Please design the link between a wheel's motor and its rim. The rim runs on large bearings of its own, and the motor's shaft in the gearbox. The two axes can be up to 0.15 mm apart in any direction, and neither may load the other.

z starts at the outer face of the fixed lid that holds the motor. Through it comes a steel hub, 6 mm square with corners of 0.3 mm radius, from z −1 to 3.5. The rim's bore is 36.98 mm and ends at z 1.7. It has two opposite notches, 4.3 mm wide, that reach 19.7 mm from the axis, with their floor at z 0.1. Their outer corners have a radius of 0.8 mm. A fixed arm covers everything from z 2.2 on, and only the hub enters its hole.

Torque is 0.1 N m in steady driving and 0.18 N m at peak, both ways, at 44 rpm. Some grease and drips get in. Sixty a year.

Two slides at right angles pass torque and nothing else. The disc has two lugs that slide in the rim's notches, 0.2 mm each way. Its hole is 6.2 × 6.8 mm, so it slides 0.4 mm each way on the square hub, across the lugs. Both exceed the 0.15 mm offset, but only because the lugs' corners have the notches' own radius of 0.8 mm. A driving lug lies against its notch's side, and there a 0.7 mm corner would meet the notch's 0.8 mm one after only 0.11 mm. Past that it would ride up on the corner and load both axes. With 0.8 mm nearly the whole 0.2 mm is free.

The peak torque puts 0.18/(2 × 0.0187) = 4.8 N on each lug, little enough for plastic. The hub presses harder: it turns about 2° in its play, and then its corners bear on the hole's sides about 5.2 mm apart, with 0.18/0.0052 = 35 N each. They bed in until a strip some 0.35 mm wide carries that, at 35/(0.35 × 1.5) = 67 MPa, which is about acetal's yield stress. This leaves small dents and a little more backlash, which a wheel can bear. Acetal slides on steel and aluminium without care, and wet or greasy makes no difference to it.

It is cut from 1.5 mm sheet as one flat outline. Between lid and arm there are 2.2 mm, so the disc floats endwise and needs no fastening: the arm keeps it in. The body is 36.4 mm across, 0.29 mm clear of the rim's bore all round. The lugs are 4 mm wide, with corners rounded to the notches' own 0.8 mm.

The model, in FreeCAD:

```python
"""Coupling. Slides on the hub one way and in the rim's notches the other, so that it passes torque alone.

Here z = 0 is the disc's inner face, which is placed 0.3 mm off the lid's outer face.
COUPLING_X counts from the wheel's middle, 7 mm inward of that face; only its difference, the thickness, is used.
"""

import FreeCAD as App
import Part
from FreeCAD import Vector

COUPLING_X = (7.3, 8.8)
COUPLING_D = 36.4
LUG_W = 4
LUG_R = 19.5
WHEEL_HUB_W = 6


def rounded_box(length, width, height, radius):
    """Box centred on the z axis, standing on z = 0, with its upright edges rounded."""
    box = Part.makeBox(length, width, height, Vector(-length / 2, -width / 2, 0))
    upright = [e for e in box.Edges if abs(e.CenterOfMass.z - height / 2) < 1e-6]
    return box.makeFillet(radius, upright)


thickness = COUPLING_X[1] - COUPLING_X[0]

disc = Part.makeCylinder(COUPLING_D / 2, thickness)
lugs = rounded_box(2 * LUG_R, LUG_W, thickness, 0.8)  # the notches' own corner radius; a sharper lug rides up on it
hole = rounded_box(WHEEL_HUB_W + 0.2, WHEEL_HUB_W + 0.8, thickness, 0.2)
coupling = disc.fuse(lugs).removeSplitter().cut(hole)

result = coupling
Part.show(result)
```
